- Brings the light of 32 small lamps to 32 round dots, which form a toy robot's two eyes. Each dot should glow evenly, with little light from its neighbours.
- Datum: centre of the eye field, on the rear face of a black mask (mm).
- Mask: 1.2 thick, with 3 mm holes at x = ±9, 13.4, 17.8, 22.2 and 26.6. These columns hold 1, 5, 3, 2 and 5 dots, at a pitch of 4 upward from −8.
- Room behind the mask: 58.7 × 24.7, closed at the sides.
- Two infrared wells, 13 wide, stand in the middle of that room. They leave only heights 0 to 3.6 free between them.
- Lamp board: front face 5.5 behind the mask, a lamp behind each hole. Keep 1.2 free over the board at the lamps.
- No fastener of its own: mask and board close on it.
- One per robot.

Thirty-two loose light guides would be slow to fit, so all of them stand on one web, moulded in diffusing PC. The diffusing grade spreads each lamp's light over its dot.

The web is 58 × 24 mm and 1.2 mm thick. In the middle it narrows to a 3 mm bridge between the infrared wells, with 0.3 mm free on each side, so both eyes stay one piece.

In front, each dot is a plug of 2.8 mm that enters its 3 mm hole and stops 0.05 mm short of the mask's face. It narrows by 4° a side, which helps it find the hole.

Behind, a pipe of 2.1 mm reaches toward each lamp and ends 1.2 mm above the board. Separate pipes, with air between them, keep most of a lamp's light on its own dot; the thin web lets a little across.

Six slender feet reach to within 0.05 mm of the board. They hold the web against the mask, so no screw or glue is needed.

CAD program (build123d, mm):

```python
"""Eye lens. A light pipe from each lamp to its dot, on a web that passes between the infrared wells and stands on the board

x runs across, y to the rear and z up. The brief's datum lies at (0, -33.1, 29.6), which is (0, LEDGE_Y, EYE_Z).
"""

import math
from build123d import *

WALL, RIB, DRAFT = 1.5, 1.2, 0.6
FACE_Y = -36
VISOR_Y = FACE_Y + 0.2
PLATE_Y = VISOR_Y + WALL
LEDGE_Y = PLATE_Y + RIB  # the rear face of the black mask, on which the web lies
EYE_BOARD_Y = LEDGE_Y + 5.5
DOT_D, DOT_X, DOT_Z, DOT_PITCH_X, DOT_PITCH_Z, DOT_COLUMNS = 3, 9, 21.6, 4.4, 4, (1, 5, 3, 2, 5)
DOTS = [(s * (DOT_X + i * DOT_PITCH_X), DOT_Z + j * DOT_PITCH_Z) for s in (-1, 1) for i, high in enumerate(DOT_COLUMNS) for j in range(high)]
EYE_Z = DOT_Z + 2 * DOT_PITCH_Z
BOX_W, BOX_H, BOX_CORNER, BOX_PLAY = 61, 27, 3, 0.3  # the outside of the wall round the room behind the mask, and the web's play in it
PIPE_D, PIPE_GAP, LENS_FEET = 2.1, 1.2, [(s * x, z) for s in (-1, 1) for x, z in ((9, 35.6), (22.2, 35.6), (17.8, 18.7))]
IR_WELL_W = 13
IR_APART = (29.6, 33.2)
X = Vector(1, 0, 0)
Y = Vector(0, 1, 0)


def slope(degrees):
    return math.tan(math.radians(degrees))


def pin(start, way, length, d, draft=DRAFT):
    """A round feature, d across at its start, that widens by its draft."""
    plane = Plane(Vector(start), z_dir=way)
    return Solid.make_cone(d / 2, d / 2 + length * slope(draft), length, plane) if draft else Solid.make_cylinder(d / 2, length, plane)


def facing_front(y):
    """x across, y up, and z toward the front."""
    return Plane((0, y, 0), X, -Y)


def eye_box(grow, y):
    with BuildSketch(facing_front(y)) as sketch:
        with Locations((0, EYE_Z)):
            RectangleRounded(BOX_W + 2 * grow, BOX_H + 2 * grow, BOX_CORNER + grow)
    return sketch.sketch.face()


back, (low, high) = LEDGE_Y + RIB, IR_APART
with BuildPart() as lens:
    with BuildSketch(facing_front(LEDGE_Y)) as web:
        add(facing_front(LEDGE_Y).to_local_coords(eye_box(-RIB - BOX_PLAY, LEDGE_Y)))
        for z, align in ((low + BOX_PLAY, Align.MAX), (high - BOX_PLAY, Align.MIN)):
            with Locations((0, z)):
                RectangleRounded(IR_WELL_W + 2 * BOX_PLAY, BOX_H, 0.5, align=(Align.CENTER, align), mode=Mode.SUBTRACT)
    extrude(web.sketch, -RIB)
    add([pin((x, LEDGE_Y, z), -Y, RIB - 0.05, DOT_D - 0.2, -4) for x, z in DOTS])
    add([pin((x, back, z), Y, EYE_BOARD_Y - PIPE_GAP - back, PIPE_D, -3) for x, z in DOTS])
    add([pin((x, EYE_BOARD_Y - 0.05, z), -Y, EYE_BOARD_Y - back, RIB, 2) for x, z in LENS_FEET])

result = lens.part
```
